Low under each end of an indoor cart, a row of magnetic sensors reads a tape on the floor, and this part hangs them from the chassis. Take as datum the point midway between two M5 threads, 40 mm apart across the cart, in the flat underside of a steel plate: the sensors' housing, 190 mm across the cart and 36 mm along it, is centred 68 mm forward with its open top 166 mm below, has M4 threads 88 mm to either side and 9 mm before and behind its middle, and needs closing, with a way through for a lead in a 12 mm grommet 40 mm to the right of the middle, looking forward. The sensors sit 13 mm under that opening and must see the tape's field undisturbed; housing and board weigh under 0.2 kg, and we build 120 a year.

Steel so near the sensors would draw the tape's field toward itself, so this is 3 mm aluminium 5052-H32, which is not magnetic and bends without cracking at a 3 mm radius.

One blank does two jobs. Its foot, 190 x 36, covers the housing and is its lid, so no separate cover is needed. From there a 70 mm wide arm rises and turns back under the chassis plate, which makes a Z with two bends. It is cut by laser with all its holes.

The upright stands 23 to 26 mm ahead of the M5 screws. Both screws therefore lie behind it and are reached from below with a straight key. The load is only 2 N, so 3 mm is chosen for stiffness against shaking and for the grommet's groove. Four 4.5 mm holes take the lid's screws.

CAD program (CadQuery, mm):

```python
"""Sensor bracket. The origin lies on the floor under the cart's middle, with z up and forward along -y; the point midway between the M5 threads is (0, -482, 210)."""

import cadquery as cq

TUBE = 40
LOW_Z = 190
FRAME_OVER = LOW_Z + TUBE / 2
SENSOR_Y, SENSOR_Z, SENSOR_L, SENSOR_W, SENSOR_H = 550, 22, 190, 36, 22  # housing
SENSOR_SCREW_X = 88
SENSOR_PLUG_X = -40
SENSOR_ARM_W, SENSOR_ARM_Y, SENSOR_ARM_END, SENSOR_ARM_SCREWS = 70, 508, 470, [(-20, -482), (20, -482)]
SHEET, BEND_R = 3, 3
WIRE_HOLE = 12
CLEAR = {3: 3.4, 4: 4.5, 5: 5.5, 6: 6.6, 8: 9, 10: 11}

SENSOR_TOP = SENSOR_Z + SENSOR_H


def bend_edge(y, z):
    return cq.selectors.NearestToPointSelector((0, y, z))


arm = (
    cq.Workplane("YZ")
    .polyline([
        (-SENSOR_Y - SENSOR_W / 2, SENSOR_TOP),
        (SHEET - SENSOR_ARM_Y, SENSOR_TOP),
        (SHEET - SENSOR_ARM_Y, FRAME_OVER - SHEET),
        (-SENSOR_ARM_END, FRAME_OVER - SHEET),
        (-SENSOR_ARM_END, FRAME_OVER),
        (-SENSOR_ARM_Y, FRAME_OVER),
        (-SENSOR_ARM_Y, SENSOR_TOP + SHEET),
        (-SENSOR_Y - SENSOR_W / 2, SENSOR_TOP + SHEET),
    ])
    .close()
    .extrude(SENSOR_ARM_W / 2, both=True)
)
# inside of each bend, then outside
arm = arm.edges(bend_edge(-SENSOR_ARM_Y, SENSOR_TOP + SHEET)).fillet(BEND_R)
arm = arm.edges(bend_edge(SHEET - SENSOR_ARM_Y, FRAME_OVER - SHEET)).fillet(BEND_R)
arm = arm.edges(bend_edge(SHEET - SENSOR_ARM_Y, SENSOR_TOP)).fillet(BEND_R + SHEET)
arm = arm.edges(bend_edge(-SENSOR_ARM_Y, FRAME_OVER)).fillet(BEND_R + SHEET)

plate = (
    cq.Workplane("XY", origin=(0, -SENSOR_Y, SENSOR_TOP))
    .rect(SENSOR_L, SENSOR_W)
    .extrude(SHEET)
)

result = (
    arm.union(plate)
    .faces(">Z")
    .workplane(origin=(0, 0, FRAME_OVER))
    .pushPoints(SENSOR_ARM_SCREWS)
    .hole(CLEAR[5])
    .pushPoints([(x, y - SENSOR_Y) for x in (-SENSOR_SCREW_X, SENSOR_SCREW_X) for y in (-SENSOR_W / 4, SENSOR_W / 4)])
    .hole(CLEAR[4])
    .pushPoints([(SENSOR_PLUG_X, -SENSOR_Y)])
    .hole(WIRE_HOLE)
)
```
